In an inverted microscope the focus slide lifts a leaning objective turret by way of this carrier. Take the light axis and the slide's top as datum. The slide's end, 22.5 x 10.5 mm, is centred 41.8 mm toward the user and 16.8 mm to the left, with two M4 threads 12 mm apart. The turret's support needs a flat seat that crosses the light axis 14.2 mm up and rises 20° to the left. Along that slope from the axis, its M3 screws lie at -11.9 and +4.6 mm, 16 mm to each side, and an M5 x 12 ball plunger at +20 mm. Turret and objectives weigh up to 10 N. The stand's floor is 8 mm down, with 5 mm kerbs round the slide's opening (30.5 x 18.5 mm outside) and round a 37 mm lens cell on the axis. The carrier travels 1.5 mm down and 6.5 mm up, and may touch the floor only 1 mm lower. Medium drips on it. 3,000 yearly.

The carrier joins a level slide to a seat tilted by 20° and has to stay light, since the focus drive lifts it. At 3,000 a year a hollow A380 die casting gives that shape in one shot, and only the seats, bore and holes are machined.

It is a shell open below, 97 x 62 mm, with a 3 mm top. The hollow lets it come down over both kerbs like a lid, so drips off its rim land outside them. Its rim is 5.5 mm below the slide's top and meets the floor after 2.5 mm of descent, while the ceiling is still 1.5 mm above the kerbs.

A round boss of about 56 mm carries the tilted seat. At the support's screws the wall under the seat is 6 mm thick, which gives M3 two diameters of thread. A 20 mm bore passes the light.

Two countersunk screws hold it to the slide, on a small pad that is milled to height.

The part in CadQuery (millimetres):

```python
"""Carrier. The light axis is z, the user sits at -x, and the slide's top is at z = 121."""

import math
import cadquery as cq


def sin(angle):
    return math.sin(math.radians(angle))


def cos(angle):
    return math.cos(math.radians(angle))


def tan(angle):
    return math.tan(math.radians(angle))


COARSE = {2: 0.4, 3: 0.5, 4: 0.7, 5: 0.8, 6: 1}  # ISO pitches
SINK = 2.24  # ISO 10642 head, in screw diameters

WALL = 3
STAGE_TOP = 200
TILT, PORT_R, SHOULDER_Z = 20, 25, 153
NOSEPIECE = cq.Plane(
    origin=(0, -PORT_R * cos(TILT), SHOULDER_Z - PORT_R * sin(TILT)),
    xDir=(1, 0, 0),
    normal=(0, -sin(TILT), cos(TILT)),
)
SUPPORT_SEAT = -16.7
SUPPORT_SCREWS = [(x, y) for x in (-16, 16) for y in (7, 23.5)]
DETENT_R = 38.9
CARRIER_X, CARRIER_Y, CARRIER_Z = (-62.5, 34.5), (-27, 35), (115.5, 125)
WEDGE_Y, WEDGE_R = 3, 28
RAIL_X = -43
RAIL_SEAT = 32
CARRIAGE_W = 20
CARRIAGE_H = 10
SLIDE_X, SLIDE_Y, SLIDE_Z = (-80.5, -30.5), (11.5, 23.5), (50, 121)
POST_X, POST_Y = (RAIL_X - CARRIAGE_W / 2, SLIDE_X[1]), (SLIDE_Y[0], RAIL_SEAT - CARRIAGE_H)  # the slide's end
POST_AT = (sum(POST_X) / 2, sum(POST_Y) / 2)
SLIDE_SCREWS = [(POST_AT[0] + x, POST_AT[1]) for x in (-6, 6)]


def turned(profile, x=0, y=0):
    return (
        cq.Workplane("XZ", origin=(x, y, 0))
        .polyline(profile)
        .close()
        .revolve(360, (0, 0, 0), (0, 1, 0))
    )


def drills(workplane, points, d, depth, tap=0, sink=0):
    """What the holes take away: depth at full size, the length that is tapped, the countersink's diameter."""
    r = d / 2
    core = r - COARSE[d] / 2 if tap else r
    mouth = [(sink / 2 + 1, 1), (r, r - sink / 2)] if sink else [(r, 1)]
    threaded = [(r, -tap), (core, -tap)] if tap else []
    cutter = turned([(0, 1), *mouth, *threaded, (core, -depth), (0, -depth - 0.6 * core)]).val()
    return workplane.pushPoints(points).eachpoint(lambda loc: cutter.moved(loc), useLocalCoordinates=True)


def post(x, y, z, radius, length, draft):
    """A cast boss from its free end at z, which widens by the draft over its length; a negative length runs down."""
    return turned([(0, z), (radius, z), (radius + abs(length) * tan(draft), z + length), (0, z + length)], x, y)


def rounded(width, height, radius):
    return cq.Sketch().rect(width, height).vertices().fillet(radius)


WEDGE_SEAT = cq.Plane(
    origin=NOSEPIECE.toWorldCoords((0, 0, SUPPORT_SEAT)),
    xDir=NOSEPIECE.xDir,
    normal=NOSEPIECE.zDir,
)


def carrier_body(inset=0):
    (x0, x1), (y0, y1), (z0, z1) = CARRIER_X, CARRIER_Y, CARRIER_Z
    radius, draft = (WEDGE_R - 4.5, 2.5) if inset else (WEDGE_R - 0.8, 1.5)
    below_seat = cq.Workplane(WEDGE_SEAT).workplane(offset=-2 * inset).rect(300, 300).extrude(-100)
    wedge = post(0, WEDGE_Y, z1 + 25, radius, z0 + 1 - z1 - 25, draft).intersect(below_seat)
    plate = (
        cq.Workplane("XY", origin=((x0 + x1) / 2, (y0 + y1) / 2, z0))
        .placeSketch(rounded(x1 - x0 - 1.6 * inset, y1 - y0 - 1.6 * inset, 4 - inset / 2))
        .extrude(z1 - z0 - inset, taper=3 if inset else 2)
    )
    return wedge.union(plate)


# pad on the slide
pad = (
    cq.Workplane("XY", origin=(*POST_AT, SLIDE_Z[1]))
    .placeSketch(rounded(21, 10, 2))
    .extrude(2, taper=-5)
)

top = cq.Workplane("XY", origin=(0, 0, CARRIER_Z[1]))
seat = cq.Workplane(WEDGE_SEAT)
CARRIER_BORE = 20

result = (
    carrier_body()
    .cut(carrier_body(WALL))
    .union(pad)
    .cut(cq.Workplane("XY").cylinder(2 * STAGE_TOP, CARRIER_BORE / 2))
    .cut(drills(top, SLIDE_SCREWS, 4.5, 5, sink=4 * SINK))
    .cut(drills(seat, SUPPORT_SCREWS, 3, 8.5, tap=7))
    .cut(drills(seat, [(0, DETENT_R)], 5, 11.5, tap=10))
)
```
